The wrist motor of our robot needs its input gear. Take the motor's flange face as zero and measure downward.

The motor's hollow shaft, 25 mm outside, ends at 22 mm. Its socket is 14 mm wide and 24 mm deep. A cross hole for a 5 mm spring pin runs through shaft and socket at 15 mm. The motor's ball bearings must not take any press force while the gear goes in.

Between 26 and 36 mm three planet gears surround the axis. Each has 57 teeth of module 1, 20° pressure angle, and its centre is 39 mm from the axis.

The torque is 7 N m all day and 18 N m at peak, in both directions, at up to 4,400 rpm in gear oil. Quantity: 1,000 a year.

The centre distance fixes the teeth: 2 × 39 - 57 = 21 at module 1. That is above 17, so the hob doesn't undercut them.

Gear and shank are one piece. The shank, at 13.96 mm, is thinner than the 18.5 mm root circle, so hob and grinding wheel both run clear. It slides into the socket by hand with retaining compound. Over 14 x 24 mm the peak torque shears the compound at only 2.4 MPa, and a reamed 5 mm hole takes the spring pin as a second hold.

The teeth are 12 mm wide, from 25 to 37 mm, 1 mm beyond the planets at each end. That covers small errors in height and leaves 3 mm below the motor shaft.

At peak each planet takes 18 / 0.0105 / 3 = 570 N, which bends a tooth at about 170 MPa. With the load reversing at 4,400 rpm, wear matters more, so I use 16MnCr5, case-hardened after hobbing, and grind the shank.

The part in build123d (millimetres):

```python
"""Wrist pinion."""

import math
from collections import namedtuple
from build123d import *

FLANGE_Z = -247
LEAD_IN = 1
SLIP = 0.04
PILOT_PLAY = 0.15
PITCH = {3: 0.5, 4: 0.7, 5: 0.8, 6: 1, 8: 1.25, 10: 1.5, 12: 1.75, 16: 2, 20: 2.5, 24: 3, 36: 2}
LEFT = (0, 1, 0)
FRONT = (1, 0, 0)
ABOVE, BELOW = (Align.CENTER, Align.CENTER, Align.MIN), (Align.CENTER, Align.CENTER, Align.MAX)


def polar(radius, angle):
    return radius * math.cos(math.radians(angle)), radius * math.sin(math.radians(angle))


def facing(way, x=0, y=0, z=0):
    """A place whose z points that way."""
    return Plane((x, y, z), x_dir=LEFT if way[0] else FRONT, z_dir=way).location


Seat = namedtuple("Seat", "name place d depth inner fit island", defaults=(0, False, False))
Flat = namedtuple("Flat", "name place length width depth")
Holes = namedtuple("Holes", "name places d depth kind spot", defaults=("drill", None))
EDGE_BREAK = 0.5
SUNK_HEAD = 26.9
Bearing = namedtuple("Bearing", "bore d width")
Reducer = namedtuple("Reducer", "carrier_d case_d case_z flange_d flange_z flange_t case_circle case_screws case_m out_group out_m "
                                "plate disc_t length bore pins pin_circle pin_d throw cam_d module sun planet gear_t play")
WRIST_GEAR = Reducer(136, 160, 7, 190, 24, 17, 176, 12, 8, [(38, -16), (38, 16)], 12, 26, 11, 70, 26, 40, 142, 6, 1, 26, 1, 21, 57, 10, PILOT_PLAY)
GEAR_GAP, BACKLASH = 3, 0.1
Motor = namedtuple("Motor", "square corner length flange_t circle screw pilot_d shaft_d shaft_out shank_d shank_l pin_d rotor_d stack bearing brake_t")
WRIST_MOTOR = Motor(122, 22, 164, 12, 145, 8, 110, 25, 22, 14, 24, 5, 70, 50, Bearing(25, 52, 15), 18)  # flange with four M8 on 145
MOTOR_PILOT = 8
DRUM_TOP = -108
DISC_T = 30


def profile(points, plane=Plane.XZ):
    """A polygon through (a, b) or (a, b, corner radius)."""
    with BuildSketch() as sketch:
        with BuildLine():
            Polyline([p[:2] for p in points], close=True)
        make_face()
        for a, b, radius in (p for p in points if len(p) == 3):
            fillet(sketch.vertices().sort_by_distance((a, b, 0))[0], radius)
    return plane * sketch.face()


def tap_drill(d):
    return round(d - PITCH[d] + 0.01, 1)


def drilled_depth(holes):
    return holes.depth + 4 * PITCH[holes.d] if holes.kind == "tap" else holes.depth


def machine(features):
    """Cuts seats, flats and holes from the part that is being built."""
    for f in features:
        if isinstance(f, Seat):
            r, inner, lead = f.d / 2, f.inner / 2 * f.island, LEAD_IN * f.fit
            outside = [(r, f.depth - lead), (r + lead, f.depth)] if lead and not f.island else [(r, f.depth)]
            inside = [(inner - lead, f.depth), (inner, f.depth - lead)] if lead and f.island else [(inner, f.depth)]
            revolve(profile([(inner, 0), (r, 0), *outside, *inside]).moved(f.place), Axis(f.place), mode=Mode.SUBTRACT)
        elif isinstance(f, Flat):
            with Locations(f.place):
                Box(f.length, f.width, f.depth, align=ABOVE, mode=Mode.SUBTRACT)
        else:
            with Locations(*f.places):
                Cylinder(f.d / 2, f.depth, align=BELOW, mode=Mode.SUBTRACT)
                if f.kind == "tap":
                    Cylinder(tap_drill(f.d) / 2, drilled_depth(f), align=BELOW, mode=Mode.SUBTRACT)
                if f.kind == "sunk":
                    Cone(f.d / 2, SUNK_HEAD / 2, (SUNK_HEAD - f.d) / 2, align=BELOW, mode=Mode.SUBTRACT)
                if f.spot:
                    Cylinder(f.spot[0] / 2, f.spot[1], align=ABOVE, mode=Mode.SUBTRACT)


def gear_outline(module, teeth, plane):
    """Involute teeth of 20 degrees; one tooth lies on +x."""
    pitch_r = module * teeth / 2
    base, root, tip = pitch_r * math.cos(math.radians(20)), pitch_r - 1.25 * module, pitch_r + module
    involute = lambda r: math.degrees(math.tan(a := math.acos(min(base / r, 1))) - a)
    half = lambda r: math.degrees((math.pi * module / 2 - BACKLASH) / 2 / pitch_r) + involute(pitch_r) - involute(r)
    start, edges = max(base, root), []
    for k in range(teeth):
        at = lambda r, way, n=k: polar(r, 360 * n / teeth + way * half(r))
        for way in (-1, 1):
            edges.append(Edge.make_three_point_arc(at(start, way), at((start + tip) / 2, way), at(tip, way)))
            if start > root:
                edges.append(Edge.make_line(at(root, way), at(start, way)))
        edges += [Edge.make_line(at(tip, -1), at(tip, 1)), Edge.make_line(at(root, 1), at(root, -1, k + 1))]
    face = Face(Wire(edges))
    return plane * (face if face.normal_at().Z > 0 else -face)


Pinion = namedtuple("Pinion", "motor module teeth z width")
WRIST_PINION = Pinion(WRIST_MOTOR, WRIST_GEAR.module, WRIST_GEAR.sun, FLANGE_Z + DISC_T + WRIST_GEAR.length + GEAR_GAP - 1 - DRUM_TOP, WRIST_GEAR.gear_t + 2)


def cross_pin_z(motor):
    return -(motor.shaft_out + MOTOR_PILOT) / 2


def pinion_holes(motor):
    return [Holes("cross pin", [facing(FRONT, motor.shank_d / 2 + 0.5, 0, cross_pin_z(motor))], motor.pin_d, motor.shank_d + 1, "ream")]


size = WRIST_PINION

motor = size.motor
with BuildPart() as p:
    extrude(gear_outline(size.module, size.teeth, Plane.XY.offset(size.z)), size.width)
    with BuildSketch(Plane.XY.offset(size.z + size.width)):
        Circle((motor.shank_d - SLIP) / 2)
    extrude(amount=motor.shank_l - motor.shaft_out - size.z - size.width)
    chamfer(p.edges().sort_by(Axis.Z)[-1], EDGE_BREAK)
    machine(pinion_holes(motor))

result = p.part
```
